Two of these, one on each arm of a hand tool, grip a quartz photomask by opposite edges. The same piece must serve left and right. Sizes in mm from the arm's axis.

- Arm: 5 mm square steel bar, straight for 25, with two 2 × 12 cross pins 15 apart.
- Mask: 2.3 thick, its mid-thickness 7.2 below the axis and its edge 5.2 towards the mask.
- Must catch a mask 2 too high or too low, then let it rock no more than 1°.
- May reach 3 below the mask's underside.
- Rubber cushion behind the mask's edge: 23 long, 2.4 wide, 3.7 deep, with two 2 mm stems 16 apart that button through a 2 mm wall.
- Loads: 14.5 N on the edge, 4.5 N down.
- Only the outermost 2 of the mask's faces may be touched.
- Dips in isopropanol and pure water; drains charge at 1E6 to 1E9 ohm.
- 400 a year.

One section along the whole 25 mm length, the same from either end, lets one piece serve both sides and mills in long passes. Static-dissipative acetal drains the mask through the groove's walls.

The groove is 2.6 mm wide. Its 0.3 mm of play over 25 mm lets the mask rock 0.7°. In front, a 90° vee 2.2 mm deep widens the mouth to 7 mm, which catches a mask 2.35 mm off height. The straight walls reach 0.6 mm past the cushion's face, so they touch only the rim of the mask.

The lower flank ends in a lip 0.15 mm thick. This keeps the foot about 2.5 mm below the mask, at the price of a fragile edge.

The arm lies in a channel open at the top, with 3 mm of plastic behind and below. The pin holes go right through for a drift. The wall behind the groove is 2 mm thick, as the cushion's stems need.

CAD program (FreeCAD, mm):

```python
"""Pad."""

import FreeCAD as App
import Part
from FreeCAD import Vector

PIN = 2
BAR = 5
MASK_T = 2.3
MASK_PLAY = 0.3
PAD_L = 25
PAD_PINS = (-7.5, 7.5)
PAD_BACK, PAD_FACE, PAD_TOP, PAD_WAIST, PAD_EDGE = -5.5, 8, BAR / 2, -5.5, 1
PAD_WEB, PAD_HEEL, GROOVE_Y = -0.5, 2, 1.5
GROOVE_Z, GROOVE_W, VEE, LIP = -7.2, MASK_T + MASK_PLAY, 2.2, 0.15  # the lip passes under the mask's chamfer
PAD_FOOT = GROOVE_Z - GROOVE_W / 2 - VEE - LIP
STEMS = (-8, 8)

upper, lower, throat = GROOVE_Z + GROOVE_W / 2, GROOVE_Z - GROOVE_W / 2, PAD_FACE - VEE
outline = [(PAD_FACE, PAD_TOP - PAD_EDGE), (PAD_FACE - PAD_EDGE, PAD_TOP), (PAD_BACK + PAD_EDGE, PAD_TOP),
           (PAD_BACK, PAD_TOP - PAD_EDGE), (PAD_BACK, PAD_WAIST + PAD_EDGE), (PAD_BACK + PAD_EDGE, PAD_WAIST),
           (PAD_WEB, PAD_WAIST), (PAD_WEB, PAD_FOOT + PAD_HEEL), (PAD_WEB + PAD_HEEL, PAD_FOOT), (PAD_FACE, PAD_FOOT),
           (PAD_FACE, lower - VEE), (throat, lower), (GROOVE_Y, lower), (GROOVE_Y, upper), (throat, upper),
           (PAD_FACE, upper + VEE)]
points = [Vector(-PAD_L / 2, y, z) for y, z in outline]
pad = Part.Face(Part.makePolygon(points + points[:1])).extrude(Vector(PAD_L, 0, 0))
pad = pad.cut(Part.makeBox(PAD_L, BAR, BAR, Vector(-PAD_L / 2, -BAR / 2, -BAR / 2)))

holes = [Part.makeCylinder(PIN / 2, PAD_FACE - PAD_BACK + 2, Vector(x, PAD_BACK - 1, z), Vector(0, 1, 0))
         for x, z in [(x, 0) for x in PAD_PINS] + [(x, GROOVE_Z) for x in STEMS]]
pad = pad.cut(holes).removeSplitter()

result = pad
Part.show(result)
```
